- Turned by a knob, this screw raises and lowers the carrier that pulls a snare drum's wires.
- Distances run down the axis from the knob's underside.
- Knob: a 4.9 mm hole, 6.25 mm deep with a drilled cone beyond, for a permanent joint.
- Below it: a 1 mm washer, then a plunger with a 5.2 mm bore that ends at 24.5 mm. Knob and plunger must stay together with under 0.5 mm of end play, yet turn freely.
- Carrier: an M4 thread starting at 51.5 mm in the middle setting. It cannot turn. It must rise 5 mm to a firm stop, and fall 7 mm before it comes free.
- Load: 75 N of pull, and 0.8 N·m if the knob is forced at the stop.
- 3,000 a year; damp surroundings.

Every feature is round and on one axis, so the screw is turned from free-cutting steel bar and nickel-plated. It is 65 mm long: 6.5 mm in the knob and 58.5 mm below.

The shank is 5 mm, which runs in the plunger's 5.2 mm bore. Its top end is knurled and pressed into the 4.9 mm hole. A 4 mm groove takes a standard clip just past the plunger's end, leaving 0.4 mm of play.

The shank stops in a shoulder at 46.5 mm, exactly 5 mm above the carrier's middle place, and so forms the upper stop. The M4 end reaches 7 mm into the carrier, which gives the fall.

The weakest section is the 3 mm thread relief under the shoulder. The pull is 75 / 7.1 = 11 MPa there. Forcing the knob gives at most 16 x 800 / (π x 27) = 151 MPa in shear. It also jams the carrier against the shoulder and stretches the relief with about 800 / (0.2 x 4) = 1,000 N, or 141 MPa. Together with the pull that makes √(152² + 3 x 151²) = 303 MPa, which the cold-drawn bar takes: it yields at 400 MPa or more.

The model, in OpenSCAD:

```openscad
// Tension screw. PLUNGER_X, STEM_TOP, KNOB_X and CLIP_X are heights on the axis from a point 21.5 mm below the knob's underside.

$fn = 96;

M4_RELIEF = [3, 1.2];
M4 = [4, 0.7];
PLUNGER_X = [-3, 20.5];
KNOB_GRIP = 6.5;
NYLON_T = 1;
STEM_TOP = -30;
STEM_ENGAGED = 7;
TRIM = 5;
KNOB_X = PLUNGER_X[1] + NYLON_T;
// the shank, grooved for a DIN 6799 clip
SHANK_D = 5;
CLIP_T = 0.7;
CLIP_GROOVE = 4;
GROOVE_W = 0.75;
CLIP_X = PLUNGER_X[0] - 0.4 - CLIP_T;
TENSION_SCREW = [KNOB_X + KNOB_GRIP - STEM_TOP + STEM_ENGAGED, KNOB_X + KNOB_GRIP - CLIP_X, STEM_ENGAGED + TRIM];  // length, groove from the top, shoulder from the tip

// A screw that hangs from z = 0, its top end, 6.5 mm above the knob's underside: a knurled end that is pressed into the knob,
// a groove for a clip, a shoulder that stops the carrier, an M4 end.
module knob_screw(length, groove, shoulder) {
    r = SHANK_D / 2;
    core = M4_RELIEF[0];
    relief = M4_RELIEF[1];
    step = shoulder - length;

    difference() {
        rotate_extrude()
            polygon([
                [0, 0], [r - 0.5, 0], [r, -0.5], [r, step],
                [core / 2, step], [core / 2, step - relief], [M4[0] / 2, step - relief],
                [M4[0] / 2, 0.5 - length], [core / 2, -length], [0, -length]
            ]);

        translate([0, 0, -groove])
            linear_extrude(GROOVE_W)
                difference() {
                    circle(r = SHANK_D);
                    circle(d = CLIP_GROOVE);
                }
    }
}

knob_screw(TENSION_SCREW[0], TENSION_SCREW[1], TENSION_SCREW[2]);
```
